A small three-phase motor has six teeth, and each phase uses two opposite ones. Design the winding of one phase.

1. At 24 V the motor must reach 6,000 rpm. Two phases work in series, and each turn round a tooth adds 0.24 mN·m per ampere.
2. Resistance between two phases must be 1.35 Ω at most when cold. Current is 2.5 A continuously and 5.6 A at peak.
3. The stack is 28 mm long. An insulated tooth is about 6 mm wide, with half-round ends. Outside the coils, a ring wall 6.5 mm high stands on each end of the stack, 17.35 to 18.25 mm from the axis, with a notch beside each tooth to let the wire in.
4. Along the tooth, wire may lie between 11.9 and 16.8 mm from the axis. The slot's bottom curves in away from the tooth.
5. Neighbouring coils must leave 2 mm between them for the winding needle.
6. The ends go to two 0.8 mm pins at the rear, opposite each other at 18.2 mm radius. Seen from the rear, each stands 30° anticlockwise of one of the phase's teeth.
7. No joints are allowed between the coils.

Yearly need: 150,000 phases.

The speed fixes the turns: 24 V / 628 rad/s = 0.038 N·m per ampere, and 0.038 / 0.00024 = 158. Two phases have four coils, so each gets 39½ turns, 158 in all.

Enamelled copper wire of 0.5 mm, 0.53 mm over the enamel, fills the slot. A mean turn is 86 mm, so the resistance is 0.0172 × 13.6 m / 0.196 mm² = 1.2 Ω.

The turns lie in six layers of 7, 7, 7, 7, 6 and 5. The two short outer layers keep clear of the slot's curved bottom and leave the needle its 2 mm.

One wire makes the whole phase. It starts on a pin, winds the first coil, crosses round the front end outside the coils, winds the opposite coil and ends on the second pin. The half turn in each coil puts its end at the other end of the stack from its start, where the wire has to go next. Each end takes one and a half turns round its pin.

The model, in CadQuery:

```python
"""Phase winding. z is the motor's axis: 0 is the middle of the stack, and +z points to the rear. The first tooth lies along +x."""

from math import asin, cos, degrees, radians, sin, tan
import cadquery as cq

TEETH = 6
TOOTH_PITCH = 360 / TEETH
SHEETS = 56  # each stack is gauged, and a sheet more or less brings it within 0.25 of its length
SHEET_T = 0.5
STACK_L = SHEETS * SHEET_T
TOOTH_W = 4.4
SHOE_U = 11.1  # back of the pole shoe
DRAFT = 0.6  # degrees, of the slot liners
LINER_T = 0.65
LINER_PLAY = 0.03  # at the root: a push fit, the liners being open and springy
LINER_L = STACK_L / 2 - 0.3
WALL_T = 0.9
WALL_H = 6.5
WALL_R = 17.35  # inside of the ring wall
SADDLE_Z = 0.3  # centre of a tooth's round end, above the stack
POST_D = 2.5
PIN_D = 0.8  # terminal pins, the section of 20 AWG
TERMINAL_R = 18.2
WIRE_D = 0.51  # as drawn, square-packed; the real wire is 0.53 over its enamel, and its layers nest in the same room
WIRE_PITCH = 0.515
LAYER_TURNS = (7, 7, 7, 7, 6, 5)  # from the tooth outward; the short layers clear the winding needle and the slot's bottom
WIRE_BEND_R = 0.55
WRAP_CORNERS = 6  # quarter turns round a terminal pin
WRAP_PITCH = 0.72
CROSSOVER_CHORDS = 10
COIL_U = SHOE_U + LINER_PLAY + LINER_T + LINER_L * tan(radians(DRAFT)) + WIRE_PITCH / 2  # innermost turn of the first layer
COIL_V = COIL_U - SHOE_U + TOOTH_W / 2
LEAD_LOW = STACK_L / 2 + WALL_T + WIRE_D  # through a notch
LEAD_HIGH = STACK_L / 2 + WALL_H + WIRE_PITCH / 2  # over the ring wall
CROSSOVER_R = WALL_R + WALL_T + WIRE_D


def polar(radius, angle):
    return radius * cos(radians(angle)), radius * sin(radians(angle))


def corner_bends(points):
    """The bends at the inner points of a polygon, each as (start, middle, end)."""
    bends = []
    for before, corner, after in zip(points, points[1:], points[2:]):
        way_in, way_out = (corner - before).normalized(), (after - corner).normalized()
        half = way_in.getAngle(way_out) / 2
        leg, rise = WIRE_BEND_R * tan(half), WIRE_BEND_R / cos(half) - WIRE_BEND_R
        bends.append((corner - way_in * leg, corner + (way_out - way_in).normalized() * rise, corner + way_out * leg))
    return bends


def coil_bends():
    """The half rounds of a coil on a tooth along x. The wire changes lane at the -z end, and layer at the +z end."""

    def half_round(end, *places):
        a, b = (cq.Vector(COIL_U + lane * WIRE_PITCH, side * (COIL_V + layer * WIRE_PITCH), end * (STACK_L / 2 + SADDLE_Z)) for layer, lane, side in places)
        return a, (a + b) * 0.5 + cq.Vector(0, 0, end * (a - b).Length / 2), b

    layers = [layer for layer, turns in enumerate(LAYER_TURNS) for _ in range(turns)]
    bends, lane = [], LAYER_TURNS[0]
    for layer, next_layer in zip(layers, layers[1:] + layers[-1:]):
        next_lane = lane + (1 if layer % 2 else -1)
        bends += [half_round(-1, (layer, lane, 1), (layer, next_lane, -1)), half_round(1, (layer, next_lane, -1), (next_layer, next_lane, 1))]
        lane = next_lane
    return bends


def wrap_points(angle):
    """The wire's end round the terminal pin at this angle: it meets the pin on the outside, and climbs."""
    half = (PIN_D + WIRE_D) / 2
    points = [cq.Vector(TERMINAL_R + half, -POST_D, LEAD_HIGH)]
    for k in range(WRAP_CORNERS + 1):
        x, y = polar(half * 2**0.5, 45 + 90 * k)
        points.append(cq.Vector(TERMINAL_R + x, y, LEAD_HIGH + k * WRAP_PITCH / 4))
    plane = cq.Plane.XY().rotated((0, 0, angle))
    return [plane.toWorldCoords(point) for point in points]


def winding_path():
    """One phase as (first point, bends, last point): from its pin through the first coil,
    round the outside of the front insulator, through the opposite coil, to a star pin."""

    def opposite(points):
        return [cq.Vector(-point.x, point.y, -point.z) for point in points]

    coil = coil_bends()
    first, last = coil[0][0], coil[-1][-1]
    notch = degrees(asin(first.y / CROSSOVER_R))
    way_in = [cq.Vector(*polar(CROSSOVER_R, notch), LEAD_LOW), cq.Vector(first.x, first.y, LEAD_LOW), first]
    way_out = [last, cq.Vector(last.x, last.y, -LEAD_HIGH)]
    past_peg = [cq.Vector(last.x, 0, -LEAD_HIGH)]
    start, end = TOOTH_PITCH / 3, 180 - notch
    shares = [k / CROSSOVER_CHORDS for k in range(CROSSOVER_CHORDS)]
    crossover = [cq.Vector(*polar(CROSSOVER_R, start + share * (end - start)), share * (LEAD_HIGH - LEAD_LOW) - LEAD_HIGH) for share in shares]
    head, tail = wrap_points(TOOTH_PITCH / 2)[::-1] + way_in, opposite(way_out + past_peg) + wrap_points(180 + TOOTH_PITCH / 2)
    bends = corner_bends(head) + coil + corner_bends(way_out + crossover + opposite(way_in)) + [opposite(bend) for bend in coil] + corner_bends(tail)
    return head[0], bends, tail[-1]


first, bends, last = winding_path()
edges, start = [], first
for bend in bends:
    edges += [cq.Edge.makeLine(start, bend[0]), cq.Edge.makeThreePointArc(*bend)]
    start = bend[-1]
edges.append(cq.Edge.makeLine(start, last))
path = cq.Workplane(obj=cq.Wire.assembleEdges(edges))

result = (
    cq.Workplane(cq.Plane(first, normal=bends[0][0] - first))
    .circle(WIRE_D / 2)
    .sweep(path, transition="transformed", clean=False)
)
```
